- Job: end stop for a robot's waist. It hangs under the turning frame, rocks aside when a fixed lug meets it, then holds.
- Datum: the pivot axis, a hardened 12 mm dowel pointing at the waist axis; distances downward.
- Frame slot round it: 29 mm wide along the dowel, 45 mm across; roof 16 mm above the pivot, lower lip 34 mm below.
- Lug: top at 122 mm, rounded by 2 mm. The base's deck lies at 148 mm.
- Load at the drive's peak: 10.8 kN sideways, 124 mm below the pivot, while leaning on the slot's lip.
- It must swing about 13° each way.
- In a crash it should bend before frame or lug breaks, and be replaceable on site.
- Open to dust and spatter; 300 a year.

This is a beam held at the pivot and the slot's lip, and pushed 90 mm below that lip. The moment is 10.8 kN x 90 mm = 972 N m.

A 28 mm round bar has a section modulus of 2,155 mm³, so it sees 450 MPa. Alloy steel 42CrMo4, bought quenched and tempered so that it yields at no less than 750 MPa, bears that at every normal stop and bends in a crash rather than snapping. At 24 mm the stress would be about 715 MPa, too near the point where peak torque alone bends it. The 28 mm also leaves 1 mm of play in the slot, and lets the pin lean 13.4° before it touches the lip.

The bar is 152 mm long. It reaches 140 mm below the pivot, so it overlaps the lug by 18 mm and clears the deck by 8 mm. The 12 mm above the pivot clears the roof.

It is turned from bar with 1 mm edges and cross-drilled 12.2 mm to rock freely on the dowel. The hole is off centre, but upside down the pin wouldn't fit under the slot's roof.

CAD program (CadQuery, mm):

```python
"""Stop pin. z runs upward from its lower end; the pivot axis lies along x at z = 140."""

import cadquery as cq

STOP_DROP = 140
DIAMETER = 28
LENGTH = STOP_DROP + 12
EDGE = 1
HOLE_DIAMETER = 12.2

pin = cq.Workplane("XY").circle(DIAMETER / 2).extrude(LENGTH).faces("|Z").edges().chamfer(EDGE)

stop_hole = (
    cq.Workplane("YZ", origin=(0, 0, STOP_DROP))
    .circle(HOLE_DIAMETER / 2)
    .extrude(DIAMETER / 2 + 1, both=True)
)

result = pin.cut(stop_hole)
```
